- Joins a fan wheel to the steel shell of its motor, and centres it.
- Datum: the face that the wheel lies on, and the motor axis.
- Motor shell: 138 mm across outside, passing right through; weldable steel.
- Wheel: 2 mm plate with a 146 mm bore. M5 screws come from the wheel's side on an 82 mm radius, at 30, 90, 165, 210, 270 and 330 degrees.
- On the other side, a plastic cooling ring lies flat from 75 to 92 mm radius, held by three M4 screws on an 82 mm radius at 0, 120 and 240 degrees.
- A fixed skirt, up to 73.5 mm in radius, ends 12 mm beyond the datum on that side.
- 5.4 N m, 60 N of air thrust, 1,550 rpm. The wheel must run true, and may be taken off for service.
- 20,000 a year.

The load is small: 5.4 N m on an 82 mm radius is 66 N over six screws. Thread length and a true seat decide the shape instead.

The part is a ring of mild steel, which welds readily to the shell. It is blanked from 7 mm plate with a 138.2 mm bore, 0.1 mm clear of the shell all round. The ring is 184 mm across, as wide as the cooling ring it backs. Turning leaves it 5 mm thick, so an M5 thread is one diameter long.

The remaining 2 mm form a spigot 145.9 mm across, as high as the wheel's plate is thick. It centres the wheel with 0.1 mm of play, and the screws only clamp. Seat and spigot are turned after welding, since the weld would pull a finished face out of true. The nine tapped holes go right through.

The part in build123d (millimetres):

```python
"""Rotor flange, about the motor's axis z. The face that the wheel lies on is at z = -6, not 0; +z points to the cooling ring."""

import math
from build123d import *

sheet = 2
dish_depth = 6
bell_r = 65
bell_wall = 4
ring_r, ring_thick, bolt_r, wheel_screws, ring_screws = 92, 5, 82, 6, 3
wheel_bore, wheel_play, index_angle = 146, 0.1, 15  # one screw stands out of step, so that the balanced wheel fits one way only
ring_top, ring_bore = ring_thick - dish_depth, 2 * (bell_r + bell_wall) + 0.2


def polar(r, angle):
    return r * math.cos(math.radians(angle)), r * math.sin(math.radians(angle))


wheel_holes = [polar(bolt_r, (k + 0.5) * 360 / wheel_screws + index_angle * (k == 2)) for k in range(wheel_screws)]
ring_holes = [polar(bolt_r, k * 360 / ring_screws) for k in range(ring_screws)]


def outline(*corners):
    """A closed outline; a third number rounds that corner."""
    area = sum(a[0] * b[1] - a[1] * b[0] for a, b in zip(corners, corners[1:] + corners[:1]))
    with BuildSketch() as plan:
        Polygon(*[c[:2] for c in corners[::1 if area > 0 else -1]], align=None)
        for x, y, radius in (c for c in corners if len(c) == 3):
            fillet(plan.vertices().sort_by_distance((x, y, 0))[0], radius)
    return plan.sketch


def turned(*corners):
    """An outline of (r, z), revolved about z."""
    with BuildPart() as body:
        with BuildSketch(Plane.XZ):
            add(outline(*corners))
        revolve(axis=Axis.Z)
    return body.part


def ring(inner_d, outer_d, z0, z1):
    return turned((inner_d / 2, z0), (outer_d / 2, z0), (outer_d / 2, z1), (inner_d / 2, z1))


with BuildPart() as part:
    add(ring(ring_bore, 2 * ring_r, -dish_depth, ring_top))
    add(ring(ring_bore, wheel_bore - wheel_play, -dish_depth - sheet, -dish_depth))  # centres the wheel
    with Locations(wheel_holes):
        Hole(5 / 2)
    with Locations(ring_holes):
        Hole(4 / 2)

result = part.part
```
